- Anchors two hydraulic cylinders in a felling head: one closes a feed roller's arm, the other a knife.
- From the first support's outer face, the pin passes 20 mm bores at 0–15, 84.5–99.5, 169–189, 281.5–296.5 and 389–409 mm.
- One cylinder eye fills either of the first two gaps, the other either of the last two, with 1 mm free on each side. Each pushes with 49 kN and rocks as its arm moves.
- The pin must come out for service. It can only leave past the last support, where its whole length is free while the head lies level; before the first there is little room, about 125 mm.
- 80 a year, two per head.

One pin through all five supports needs only two fastenings for two cylinders, and ties the supports in line. It is 424 mm long, 7.5 mm beyond the outer faces. A circlip groove at each end, 0.5 mm clear of the support, holds it without bolts.

In shear it is lightly loaded: 49 kN on two sections of 311 mm² is 79 MPa. Bending is the weak point. If an eye spreads its push evenly over the 92.5 mm gap and the supports hold the pin as built in, the moment is 49 × 92.5 / 12 = 378 N m, which gives 488 MPa. Mild steel would bend, so the pin is 42CrMo4, with a yield of about 750.

It is turned, induction hardened against the rocking eyes, and ground to 19.9, so that it slides through five bores.

CAD program (FreeCAD, mm):

```python
"""Grip anchor pin."""

import FreeCAD as App
import Part
from FreeCAD import Vector

CLIP_GROOVE, CLIP_SLOT = 19, 1.3  # circlip for a 20 mm pin, DIN 471
PIN_PLAY, PIN_FLOAT, PIN_END = 0.1, 0.5, 7.5  # on the diameter; from lug to circlip; from lug to the pin's end

HEAD_DECK_X = (171, 580)
PIN_D = 20  # the bores' diameter
PIN_GRIP = HEAD_DECK_X[1] - HEAD_DECK_X[0]  # over the outer faces of the supports


def both(value):
    return -value, value


def pin(d, grip):
    """A ground pin about z = 0, with a circlip groove at each end."""
    length = grip + 2 * PIN_END
    part = Part.makeCylinder((d - PIN_PLAY) / 2, length, Vector(0, 0, -length / 2))
    part = part.makeChamfer(1, [e for e in part.Edges if isinstance(e.Curve, Part.Circle)])
    for z in both(grip / 2 + PIN_FLOAT + CLIP_SLOT / 2):
        base = Vector(0, 0, z - CLIP_SLOT / 2)
        ring = Part.makeCylinder(d / 2, CLIP_SLOT, base).cut(Part.makeCylinder(CLIP_GROOVE / 2, CLIP_SLOT, base))
        part = part.cut(ring)
    return part


result = pin(PIN_D, PIN_GRIP)
Part.show(result)
```
